A thin domed lid, 0.8 thick with an inner radius of 197.2, carries its handle on a single post. On its own the sheet would dent when someone pulls. Design a reinforcement for the inside.

Datum: the dome's centre. The post stands radially, and a 10 mm spigot on its end comes through the dome and this part. The worst load is 100 N sideways at the grip, about 48 out from the dome, which makes 4.8 N m in the direction of the lid's pivot axis. Lifting takes up to 20 N. The post is also the open lid's stop: it lands on the stand about 23 out from the dome and takes up to 100 N there, square to that axis.

The lid rolls closely round a pot and its fittings, so nothing may come nearer than 193 to the datum. The inside of the lid drips with condensate and goes through the dishwasher. 3,000 units a year, one piece each.

The post's moment has to reach the thin dome over a long base. A strip 110 mm long, laid in the direction of the sideways pull, turns 4.8 N m into a couple of about 44 N at its ends. Across the strip the stop makes 2.3 N m, a couple of about 105 N, but along edges 110 mm long that is about 1 N per mm, against 2 N per mm at the ends, so 22 mm of width is enough.

There are 4.2 mm between the dome and the limit. The strip takes 2 mm of that, so its inner face is at a radius of 195.2 mm. It is stainless 304 like the lid, cut flat and then pressed to the dome's curve. It must lie close on the sheet all over, because it is spot welded to it, and a gap would spoil the welds.

The hole is 10.3 mm, an easy fit for the spigot, which is plug welded in it from inside. The corners have a radius of 6 mm, so that no sharp point digs into the dome or catches a cloth.

The part in FreeCAD (millimetres):

```python
"""Handle backing."""

import FreeCAD as App
import Part
from FreeCAD import Vector

DOME_R = 198
DOME_T = 0.8
DOME_IN = DOME_R - DOME_T
PATCH_T, PATCH_CORNER_R = 2, 6  # dished to the dome, and spot welded inside it
STEM_HOLE = 10.3
BACKING_L, BACKING_W = 110, 22  # it carries the stem


def backing_outline():
    block = Part.makeBox(
        BACKING_L, BACKING_W, DOME_R, Vector(-BACKING_L / 2, -BACKING_W / 2, 0)
    )
    upright = [e for e in block.Edges if e.BoundBox.ZLength > DOME_R / 2]
    block = block.makeFillet(PATCH_CORNER_R, upright)
    return block.cut(Part.makeCylinder(STEM_HOLE / 2, DOME_R))


outline = backing_outline()

patch = outline.common(Part.makeSphere(DOME_IN)).cut(Part.makeSphere(DOME_IN - PATCH_T))

result = patch
Part.show(result)
```
